Please design the gear that turns a bass guitar's string post. It is driven by a steel worm: single start, left-handed, module 0.6, 20 degree pressure angle, 7 mm pitch diameter, lead angle 4.9 degrees. The worm's axis passes 10.04 mm from the post's axis, at right angles to it.

The post offers a 4.5 mm square, with a shoulder at one end and a screw head at the other, 5 mm apart. The gear runs in a greased round room of 14.7 mm diameter.

String tension puts 1,120 N mm on the post all the time, and the gear moves only while tuning. One turn of the worm may wind at most 2 mm of string onto a 10.2 mm winding circle. It should wear in against the worm and not damage it. Quantity: 5,000 a year.

The take-up limit asks for at least 17 teeth; the centre distance settles the rest. It leaves 10.04 − 3.5 = 6.54 mm from the axis to the worm's pitch line. With 21 teeth that means shifting the profile outward by 0.4 module, which thickens the roots. With 22 the shift turns negative and the roots get thinner. With 20 the tips would come to a point.

Phosphor bronze beds in against steel without scoring it. The blank is turned, its square broached and the teeth hobbed at 4.9 degrees.

The teeth carry 1,120/6.3 = 178 N. Over the full 5 mm width the root would bear about 165 MPa. But the teeth are straight and the worm is round, so they meet near mid-width and only some 3 mm of root takes the load: 165 × 5/3 = 275 MPa by estimate, to be tested. That calls for hard-drawn bar, which yields at about 400 MPa. Tip diameter is 14.28 mm, which clears the room by 0.2 mm all round. The square hole measures 4.58 mm, enough to slide onto the post, and leaves 2.5 mm of bronze between its corners and the tooth roots. Backlash is 0.08 mm.

CAD program (CadQuery, mm):

```python
"""Wheel."""

from math import acos, atan, cos, degrees, pi, radians, sin, tan
import cadquery as cq

MODULE, TEETH, SHIFT, WORM_PITCH_D, BACKLASH, PRESSURE = 0.6, 21, 0.4, 7, 0.08, 20
LEAD, HELIX = pi * MODULE, -degrees(atan(MODULE / WORM_PITCH_D))  # left-handed: the keys tighten anticlockwise
RUN = 0.08
WHEEL_T = 5
SQUARE = 4.5

pitch_r = MODULE * TEETH / 2
base_r, root_r, tip_r = pitch_r * cos(radians(PRESSURE)), pitch_r + (SHIFT - 1.25) * MODULE, pitch_r + (SHIFT + 1) * MODULE
thick = LEAD / 2 + 2 * SHIFT * MODULE * tan(radians(PRESSURE)) - BACKLASH
involute = lambda r: tan(acos(base_r / r)) - acos(base_r / r) if r > base_r else 0
half = lambda r: thick / 2 / pitch_r + involute(pitch_r) - involute(r)


def at(r, way, k):
    a = way * half(r) + 2 * pi * k / TEETH
    return (-r * sin(a), r * cos(a))


teeth = cq.Workplane("XY").moveTo(*at(root_r, 1, -1))
for k in range(TEETH):
    teeth = (
        teeth.lineTo(*at(root_r, -1, k))
        .lineTo(*at(base_r, -1, k))
        .threePointArc(at(pitch_r, -1, k), at(tip_r, -1, k))
        .lineTo(*at(tip_r, 1, k))
        .threePointArc(at(pitch_r, 1, k), at(base_r, 1, k))
        .lineTo(*at(root_r, 1, k))
    )
outline = teeth.close().val()

twist = degrees(WHEEL_T / 2 * tan(radians(HELIX)) / pitch_r)
bottom = outline.moved(cq.Location((0, 0, 0), (0, 0, 1), -twist))
top = outline.moved(cq.Location((0, 0, WHEEL_T), (0, 0, 1), twist))
wheel = cq.Workplane(obj=cq.Solid.makeLoft([bottom, top], True)).cut(
    cq.Workplane("XY").box(SQUARE + RUN, SQUARE + RUN, 3 * WHEEL_T)
)

result = wheel
```
